A robot's picking head is built from two parallel aluminium plates, 6 mm thick, 72 mm wide and 76 mm apart, that run from a round base to a cross wall 277 mm further out, and this part ties them together along one side. An air cylinder 54 mm square lies on the centreline between them and is put in from the other side, which stays open; the head may carry 10 kg, 458 mm from the base and square to the plates. It works outdoors, and 20 are needed a year.

Without a tie, the two plates act as a parallelogram. Under 98 N square to them, over 277 mm, they would sway by about 1 mm, which a camera-guided grip would notice. A web along one side turns them into a stiff channel.

It is a plain rectangle, 277 × 76 mm, that fills the space from base to cross wall, so it can be welded along both plates. Shear is only 98 / (76 × 4) = 0.3 MPa, and 4 mm is chosen to weld well to 6 mm plate.

Standing 28 to 32 mm from the centreline, it clears the cylinder by 1 mm and stays within the plates' edges. It has no holes: everything inside is reached from the open side.

Laser-cut 6061-T6 matches the plates for welding.

The model, in FreeCAD:

```python
"""Head web. x runs outward from the back of the 12 mm base; z runs from the web's outer face, 32 mm off the head's centreline, toward that line."""

import FreeCAD as App
import Part
from FreeCAD import Vector

HEAD_BASE_T = 12
HEAD_GAP = 76
JAW_PIVOT = (390, 40)
JAW_LEVER = (-5, -29)
LINK_L = 34
CROSSHEAD_X, CROSSHEAD_L, ROD_OUT = JAW_PIVOT[0] + JAW_LEVER[0] - LINK_L, 22, 40
BULKHEAD_X = CROSSHEAD_X - CROSSHEAD_L - ROD_OUT


def block(x0, x1, y0, y1, z0, z1):
    return Part.makeBox(x1 - x0, y1 - y0, z1 - z0, Vector(x0, y0, z0))


def make_head_web():
    return block(HEAD_BASE_T, BULKHEAD_X, -HEAD_GAP / 2, HEAD_GAP / 2, 0, 4)


result = make_head_web()
Part.show(result)
```
